We need the core of a shrub-cutting reel that turns at 1,875 r/min with 5 N m, and 8 at peak. Distances run from the mounting face of its oil motor. The motor's shaft is 16 mm in diameter and 38 long, with a 5 mm key from 20 to 36; a 15 mm end plate covers its root. At the other end a 20 × 42 × 12 mm ball bearing sits from 173 to 185 mm, in a plate that ends at 188. Three blades are carried by plates welded round the core at 34, 94 and 154 mm, and the whole reel is then hardened. The blades pass a knife with 0.05 mm of clearance, 33 mm from the axis. Two reels a machine, 20 a year.

The axle doubles as the coupling: the motor's shaft plugs straight into a 16 mm socket, so the motor's own bearings carry that end. The socket starts 17 mm from the motor, 2 clear of its plate, and takes 21 mm of shaft. An M6 set screw opposite the keyway stops it creeping.

The keyway reaches a radius of 10.3 mm. A 20 mm bar would be cut through, while 28 mm leaves 3.7 mm of wall. It is also stiff: 8 N m at 33 mm is 240 N, which bends the middle by about 0.005 mm, small against the 0.05 mm gap.

The far end steps down to a 20.01 mm journal, 13 mm long, with a shoulder for the bearing's inner ring. S355 bright bar welds well and is turned to shape. Journal and socket are ground in line after hardening, because welding and heat pull the reel out of true.

CAD program (CadQuery, mm):

```python
"""Reel axle. The motor's mounting face is at z = 0, and the brief's distances run from it toward -z."""

import math
import cadquery as cq

LEAD_IN = 0.5
TIGHT_FIT = 0.01
OMM_SHAFT = 16
OMM_KEY = 5
CUTTER_L = 188
END_T = 15
AXLE_D, AXLE_TOP, AXLE_BORE_L, AXLE_KEY_L, AXLE_SCREW_Z = 28, -17, 28, 22, -25
AXLE_SCREW_D = 6
REEL_BEARING = (20, 42, 12)  # 6004


def tan(angle):
    return math.tan(math.radians(angle))


def turned(*profile):
    """Revolves (radius, z) corners about z."""
    return cq.Workplane("XZ").polyline(profile).close().revolve(360, (0, 0), (0, 1))


AXLE_FOOT = END_T - CUTTER_L  # the shoulder on the bearing
AXLE_END, AXLE_KEY_R = AXLE_FOOT - REEL_BEARING[2] - 1, OMM_SHAFT / 2 + 2.3
AXLE_JOURNAL_R = (REEL_BEARING[0] + TIGHT_FIT) / 2
AXLE_PROFILE = [(AXLE_JOURNAL_R - 1, AXLE_END), (AXLE_JOURNAL_R, AXLE_END + 1), (AXLE_JOURNAL_R, AXLE_FOOT), (AXLE_D / 2 - 1, AXLE_FOOT), (AXLE_D / 2, AXLE_FOOT + 1),
                (AXLE_D / 2, AXLE_TOP - 0.5), (AXLE_D / 2 - 0.5, AXLE_TOP)]

# The motor shaft's bore, with its lead-in and the drill's point
bore = turned(
    (0, AXLE_TOP),
    (OMM_SHAFT / 2 + LEAD_IN, AXLE_TOP),
    (OMM_SHAFT / 2, AXLE_TOP - LEAD_IN),
    (OMM_SHAFT / 2, AXLE_TOP - AXLE_BORE_L),
    (0, AXLE_TOP - AXLE_BORE_L - OMM_SHAFT / 2 / tan(59)),
)

keyway = (
    cq.Workplane("XY", origin=(0, 0, AXLE_TOP - AXLE_KEY_L))
    .box(AXLE_KEY_R, OMM_KEY, AXLE_KEY_L, centered=(False, True, False))
)

# The screw's hole runs from 1 outside the axle to 1 inside the bore
screw_hole = (
    cq.Workplane("YZ", origin=(-AXLE_D / 2 - 1, 0, AXLE_SCREW_Z))
    .circle(AXLE_SCREW_D / 2)
    .extrude((AXLE_D - OMM_SHAFT) / 2 + 2)
)

axle = (
    turned((0, AXLE_END), *AXLE_PROFILE, (0, AXLE_TOP))
    .cut(bore)
    .cut(screw_hole)
    .cut(keyway)
)

result = axle
```
